A front castor needs a seat on the end of its rocker arm. Measure from the floor under the drive axle: x rearward, y outward from the centreline, z up.

The arm's top edge is at z 100, from x -355 to -322 and y 197 to 217. The castor's swivel is at x -367, y 140, with its mounting face also at z 100 and four M6 screw holes, 50 mm apart in x and 72 in y. Its wheel trails 20 mm in any direction and pushes up with 670 N under hard braking.

The arm rocks, and dips this end by 11 mm. On the left side only, an emergency-stop button reaches in from the corner at 45 degrees. Its body is 15 mm square, ends at x -368, y 221, and reaches up to z 92.

We build 1,000 robots a year with one on each side, and want one part number.

The castor sits inboard of the arm, so the seat is a cantilever: a flat plate welded on the arm's top edge that reaches inward over the castor. It is 8 mm S235, laser cut, then tapped and zinc plated after welding.

With the wheel swung inward the lever from the arm's face is 77 mm, which makes 52 N m. If only the 33 mm over the arm carries it, the stress is 147 MPa. At 6 mm it would be 261 and the plate would yield. The remaining factor of 1.6 has to cover knocks over sills, so I want that tested.

When the arm dips, the underside comes down to z 89, below the top of the stop button. The outer front corner is therefore cut off at a slant. The right side doesn't need the cut, but with threads right through, the same plate turned over serves there.

CAD program (CadQuery, mm):

```python
"""Castor pad. Welded on the arm's nose, it reaches inward over the front castor. One corner is cut off for the stop button.

Drawn as it lies on the right side. x and y are measured from the middle of the drive axle, but z = 0 is the pad's underside, 100 above the floor.
"""

import cadquery as cq

CASTOR_AT = (367, 140)
CASTOR_HOLES = (50, 72)
PAD, PAD_T = [(-402, 94), (-322, 94), (-322, 222), (-350, 222), (-402, 186)], 8
PAD_THREAD = 6

result = (
    cq.Workplane("XY")
    .polyline(PAD)
    .close()
    .extrude(PAD_T)
    .edges("|Z")
    .fillet(4)
    .cut(
        cq.Workplane("XY", origin=(-CASTOR_AT[0], CASTOR_AT[1], 0))
        .rarray(*CASTOR_HOLES, 2, 2)
        .circle(PAD_THREAD / 2)
        .extrude(PAD_T)
    )
)
```
